- Presses one pushed-in copper wire, up to 2.26 thick, on a copper bar, and bites when the wire is pulled with up to 60 N. It need not carry current.
- Datum: a point on a housing post; x toward the wire entry, z up. The post lies within x −1.0 to 0.85, z −0.7 to 2.3.
- The bar slopes 25° down toward the entry, with a window 3.0 wide. One window end has its lower edge at (−1.9, −6.1). The other, the contact wall, runs through (2.8, −8.2) and leans 40° from upright, its top toward the entry.
- A button nose of 0.3 radius starts at (0.95, −2.44) and moves 2.3 down and inward at 45°. The spring alone must send it back.
- Room across the block: 4.5.
- Warm cabinet air, loaded for years.
- 3,000,000 a year.

Years under load in warm air, in a space this small, call for hard stainless strip: 301, 0.3 × 4.2, stamped, formed and tempered. Inside radii are at least 1.2, four times the thickness.

The strip loops round the post at a middle radius of 1.5. The fixed leg runs down through the window, and its heel hooks under the window's edge, so the whole leg can bend. The free leg crosses to the contact wall. It slants 18° from upright one way and the wire 40° the other, so a pull swings the edge toward the contact wall and wedges it tighter. Both legs narrow to 2.8 to pass the window with 0.1 a side.

Under the button the free leg has a ramp 32° from upright, slanted enough to drive the nose back.

The shape is the seated one; the loop is formed 9° wider for preload. With the button down I estimate 1990 MPa as an elastic sum, above the 1850 proof stress, so the first press sets it slightly. Life and pull-out need a test.

The model, in build123d:

```python
"""Clamp spring."""

import math
from functools import cache
from build123d import *

LEAN, STEEP = 25, 40  # the bar, from level; the wire and its contact wall, from upright
BAR_T = 1.0
BAR_DROP = 4.85
COLLAR_H = 1.0
SPRING_T, SPRING_W, KINK_R = 0.3, 4.2, 1.35
LOOP_R, LOOP_Z = 1.5, 1.2
NECK_L, NECK_IN = 3.05, 18
RAMP_L, RAMP_OUT = 1.5, 32  # under the button's nose: slanted enough to drive it back from the end of its stroke
HOOK_BEND, HOOK_L, LEG_L, LEG_OUT, TONGUE_W = 65, 0.4, 3.55, 18, 2.8
FIXED_WIDE, LEG_WIDE = 3.95, 0.8  # how far each leg keeps the full width


def sin(angle):
    return math.sin(math.radians(angle))


def cos(angle):
    return math.cos(math.radians(angle))


HEEL_X = -LOOP_R - KINK_R + (KINK_R - SPRING_T / 2) * cos(STEEP)
FIXED_L = (BAR_DROP + BAR_T / 2 + COLLAR_H + HEEL_X * sin(LEAN)) / cos(LEAN) - (KINK_R - SPRING_T / 2) * sin(STEEP)


@cache
def clamp_path():
    """From the hook under the bar, up the fixed leg, round the loop and down to the clamping edge."""
    with BuildLine():
        fixed = Line((-LOOP_R, -FIXED_L), (-LOOP_R, LOOP_Z))
        heel = JernArc(fixed @ 0, -(fixed % 0), KINK_R, -HOOK_BEND)
        hook = PolarLine(heel @ 1, HOOK_L, direction=heel % 1)
        loop = JernArc(fixed @ 1, fixed % 1, LOOP_R, -180 - NECK_IN)
        neck = PolarLine(loop @ 1, NECK_L, direction=loop % 1)
        waist = JernArc(neck @ 1, neck % 1, KINK_R, NECK_IN + RAMP_OUT)
        ramp = PolarLine(waist @ 1, RAMP_L, direction=waist % 1)
        knee = JernArc(ramp @ 1, ramp % 1, KINK_R, LEG_OUT - RAMP_OUT)
        leg = PolarLine(knee @ 1, LEG_L, direction=knee % 1)
    return [hook, heel, fixed, loop, neck, waist, ramp, knee, leg]


def shoulders(start, way, width):
    """What is cut from both edges of a leg beyond start to leave a tongue."""
    with BuildPart() as scrap:
        with BuildSketch(Plane((start.X, 0, start.Y), x_dir=(0, 1, 0), z_dir=(way.X, 0, way.Y))):
            Rectangle(2 * SPRING_W, 3)
            Rectangle(width, 3, mode=Mode.SUBTRACT)
        extrude(amount=RAMP_L + LEG_L)
    return scrap.part


ramp = clamp_path()[-3]
with BuildPart() as spring:
    with BuildSketch(Plane.XZ):
        trace([edge for curve in clamp_path() for edge in curve.edges()], line_width=SPRING_T)
    extrude(amount=SPRING_W / 2, both=True)
    add(shoulders(Vector(-LOOP_R, -FIXED_WIDE), Vector(0, -1), TONGUE_W), mode=Mode.SUBTRACT)
    add(shoulders(ramp @ (LEG_WIDE / RAMP_L), ramp % 0, TONGUE_W), mode=Mode.SUBTRACT)

result = spring.part
```
